When a toy car stands up as a robot, this piece swings the head out of the chest. It turns on a 3 mm cross pin, the datum, between walls 30 apart. With the head up, the head's seat is 7 above the pin and its axis 21 ahead; a 2 mm screw comes up that axis. The helmet that stands on the seat is 23.6 across inside at its foot, and the face hangs down in front of the seat, with its back 27 ahead of the pin. A second 3 mm cross pin moves on a 10 mm radius about the datum, through 91° from front to rear over the top, and ends 7.2 behind and 6.9 above. It must raise the head over the last 59.5°. On the way down the head, under 20 g, has to fall by its own weight onto a sloping stop, 2.9 to 6.6 ahead of the pin and 7 to 9.5 below. There is no grease. Quantity: 100,000 a year.

The head returns by gravity alone, so friction decides the material: acetal, which slides dry on a plated pin. Injection moulding gives the whole lever in one shot, with side pins for the bore.

Two side plates 2.5 mm thick run 0.3 inside the walls and keep the head square. A plate 2 mm thick and 26 wide joins them under the head. It has a 2.3 mm screw hole and two small pegs that centre the helmet.

Behind the pivot each side plate ends in a heel, from 7 to 12 mm radius, whose upper face meets the moving pin from below. The pin travels free for the first 32°, then pushes the heel down and the head up. The load is small: even with the head's weight 30 mm ahead of the pivot it is 0.2 N × 30 / 10 = 0.6 N. The straight lower edges of the side plates come to rest on the stop.

The model, in build123d:

```python
"""Head lever, drawn with the head up: x to the left, y to the rear, z up. The datum pin lies at y = -192, z = 49."""

import cmath
import math
from build123d import *

LEAD_IN = 0.3
PIN, PIN_RUN, PIN_GRIP = 3, 3.2, 2.95  # steel pins, and their running and tight bores
SMALL_HOLE = 2.3
BACK_PIVOT, CHEST_PIVOT, TORSO_PIVOT, FOOT_PIVOT = (-14, 69), (-192, 49), (-256, 22), (-80, 39)  # the four-bar of base, back, chest and legs
LIFT = 87  # from the car form to the robot form
CRANK, CRANK_START = 10, 135  # the cross pin on the back link, seen from the chest pivot
GOOSENECK_X = (25.8, 29.8)
PUSH_PINS = [(-49, 64), (-67, 64)]  # they key the sector to the back link
FOOT_LUG_X = (36, 39)
LINK_PLAN = [(0, -204), (20.2, -204), (20.2, -174), (38.5, -156), (38.5, -82), (30.1, -71), (30.1, -8), (0, -8)]
WELL_X = (15, 17.2)
HEAD_AT = (0, -213)
HEAD_R = 13
NECK_Z = 56
FACE_Y = -219
LEG_LENGTH = math.dist(FOOT_PIVOT, TORSO_PIVOT)
TORSO_LUG_X = (12.2, 14.8)


def outline(points, plane=Plane.XY):
    """A closed wire through (u, v) corners; a third number rounds that corner."""
    spots, corners = [Vector(p[0], p[1]) for p in points], []
    for k, p in enumerate(points):
        here, back, on = spots[k], (spots[k - 1] - spots[k]).normalized(), (spots[(k + 1) % len(spots)] - spots[k]).normalized()
        half, r = math.radians(back.get_angle(on)) / 2, p[2] if len(p) > 2 else 0
        corners.append([here + back * (r / math.tan(half)), here + (back + on).normalized() * (r / math.sin(half) - r), here + on * (r / math.tan(half))] if r else [here])
    corners, edges = [[plane.from_local_coords(v) for v in c] for c in corners], []
    for c, following in zip(corners, corners[1:] + corners[:1]):
        if len(c) > 1:
            edges.append(Edge.make_three_point_arc(*c))
        edges.append(Edge.make_line(c[-1], following[0]))
    return Wire(edges)


def inset(points, by):
    """The same corners, with every side moved inward."""
    spots = [complex(p[0], p[1]) for p in points]
    way = math.copysign(1, sum((a.conjugate() * b).imag for a, b in zip(spots, spots[1:] + spots[:1])))
    moved = []
    for k, p in enumerate(points):
        a, b = spots[k] - spots[k - 1], spots[(k + 1) % len(spots)] - spots[k]
        a, b = a / abs(a), b / abs(b)
        spot = spots[k] + 1j * way * by * (a + b) / (1 + (a.conjugate() * b).real)
        radius = [max(p[2] - by * math.copysign(1, way * (a.conjugate() * b).imag), 0.2)] if len(p) > 2 else []
        moved.append((spot.real, spot.imag, *radius))
    return moved


def oblong(u0, u1, v0, v1, r=0):
    return [(u, v, r) if r else (u, v) for u, v in ((u0, v0), (u1, v0), (u1, v1), (u0, v1))]


def polar(centre, r, angle):
    return (centre[0] + r * math.cos(math.radians(angle)), centre[1] + r * math.sin(math.radians(angle)))


ACROSS, ALONG = Plane.YZ, Plane((0, 0, 0), x_dir=(1, 0, 0), z_dir=(0, -1, 0))  # (y, z) along x; (x, z) along -y


def sketch(points, at=0, plane=Plane.XY):
    return Face(outline(points, plane.offset(at)))


def profile(points):
    """The (r, z) section of a round piece."""
    return sketch(points, plane=Plane.XZ)


def prism(points, start, end, draft=0, plane=Plane.XY):
    """An outline drawn out from start to end; with draft it narrows toward the end."""
    if not draft:
        return Solid.extrude(sketch(points, start, plane), plane.z_dir * (end - start))
    narrow = inset(points, abs(end - start) * math.tan(math.radians(draft)))
    return Solid.make_loft([outline(points, plane.offset(start)), outline(narrow, plane.offset(end))], ruled=True)


def post(at, d, start, end, draft=0, plane=Plane.XY):
    """A round boss, peg or hole, d across at its start."""
    foot = Plane(plane.from_local_coords((at[0], at[1], start)), x_dir=plane.x_dir, z_dir=plane.z_dir * math.copysign(1, end - start))
    length = abs(end - start)
    return Solid.make_cone(d / 2, d / 2 - length * math.tan(math.radians(draft)), length, foot) if draft else Solid.make_cylinder(d / 2, length, foot)


def fin(side_view, x0, x1, root, tip):
    """An upright plate with a side profile; its faces lean in from the height of its root to that of its tip."""
    lean = abs(tip - root) * math.tan(math.radians(0.6)) * math.copysign(1, x1 - x0)
    beyond = (tip - root) * 0.1
    wedge = prism([(x0 - lean / 10, root - beyond), (x1 + lean / 10, root - beyond), (x1 - lean * 1.1, tip + beyond), (x0 + lean * 1.1, tip + beyond)], -400, 400, plane=ALONG)
    return common(prism(side_view, min(x0, x1) - 1, max(x0, x1) + 1, plane=ACROSS), wedge)


def common(shape, *others):
    for other in others:
        shape = Compound([solid for part in ShapeList([shape]).solids() for solid in (part.intersect(other) or ShapeList()).solids()])
    return shape


def pair(*shapes):
    """Left-hand features with their right-hand twins."""
    return [twin for shape in shapes for twin in (shape, shape.mirror(Plane.YZ))]


def side_pin(at, d, mouth, start=0):
    """The left half of a cross bore, with the chamfer at which its pin enters."""
    r, flare = d / 2, 2 * LEAD_IN
    return Solid.revolve(profile([(0, start), (r, start), (r, mouth - 0.4), (r + flare, mouth - 0.4 + flare), (r + flare, 100), (0, 100)]), 360, Axis.Z).moved(Location(Plane((0, *at), x_dir=(0, 1, 0), z_dir=(1, 0, 0))))


def cross_bores(bores):
    return [half for at, d, mouth in bores for half in (side_pin(at, d, mouth), post(at, d, 0, -100, plane=ACROSS))]


def four_bar(lift):
    """With the back raised by lift: where the chest pin is, the chest's pitch and the slope of the legs."""
    back, chest, torso, foot = (complex(*p) for p in (BACK_PIVOT, CHEST_PIVOT, TORSO_PIVOT, FOOT_PIVOT))
    top = back + (chest - back) * cmath.rect(1, -math.radians(lift))
    coupler, span = abs(torso - chest), abs(foot - top)
    neck = top + (foot - top) / span * cmath.rect(coupler, -math.acos((coupler**2 + span**2 - LEG_LENGTH**2) / (2 * coupler * span)))
    return (top.real, top.imag), math.degrees(cmath.phase((neck - top) / (torso - chest))), math.degrees(cmath.phase(neck - foot)) % 360


TOP, PITCH, LEG_SLOPE = four_bar(LIFT)
OPENING = LIFT + PITCH  # between back and chest, and at each shoulder
CRANK_AT = polar(CHEST_PIVOT, CRANK, CRANK_START)
CROSS_BORES = {  # place, diameter and the x of the mouth
    "chassis": [(FOOT_PIVOT, PIN_GRIP, FOOT_LUG_X[1] - 0.3)],
    "gear cover": [(BACK_PIVOT, PIN_GRIP, GOOSENECK_X[0] - 0.5)],
    "back link": [(BACK_PIVOT, PIN_RUN, GOOSENECK_X[1]), *((at, PIN_GRIP, GOOSENECK_X[1]) for at in PUSH_PINS), *((at, PIN_GRIP, LINK_PLAN[1][0] - 0.2) for at in (CHEST_PIVOT, CRANK_AT))],
    "chest frame": [(CHEST_PIVOT, PIN_RUN, WELL_X[1] - 0.1), (TORSO_PIVOT, PIN_GRIP, TORSO_LUG_X[1] + 3.1)],
    "head lever": [(CHEST_PIVOT, PIN_RUN, WELL_X[0] - 0.4)],
    "torso": [((0, 0), PIN_RUN, 35.2), ((LEG_LENGTH, 0), PIN_RUN, TORSO_LUG_X[1] - 0.1)],
}
LEVER_EDGE = [(-212, NECK_Z - 2), (-194, 45.3)]  # the head lever's lower edge, which comes to rest on the frame's stop


def lever_top():
    """The head lever's upper edge; its heel lies under the crank pin."""
    angle = CRANK_START - OPENING
    heel = [polar(polar(CHEST_PIVOT, r, angle), PIN / 2, angle - 90) for r in (12, 7)]
    return [polar(heel[0], 2.4, angle - 90), *heel, (-192, 53.4), (-198, 53), (-201.3, 53), (-202.5, NECK_Z)]


# Swings the head up out of the chest
with BuildPart() as part:
    add(prism(oblong(-13, 13, FACE_Y + 0.3, -202.6), NECK_Z - 2, NECK_Z))
    add(pair(fin([*LEVER_EDGE[:1], (*LEVER_EDGE[1], 2), (-189.5, 45.8, 2), *lever_top(), (LEVER_EDGE[0][0], NECK_Z)], WELL_X[0] - 2.8, WELL_X[0] - 0.3, NECK_Z + 1, 45)))
    add(pair(post(polar(HEAD_AT, HEAD_R - 2.4, 40), 2, NECK_Z - 1, NECK_Z + 2.5)))  # they centre the helmet
    add([post(HEAD_AT, SMALL_HOLE, 50, 60), *cross_bores(CROSS_BORES["head lever"])], mode=Mode.SUBTRACT)

result = part.part
```
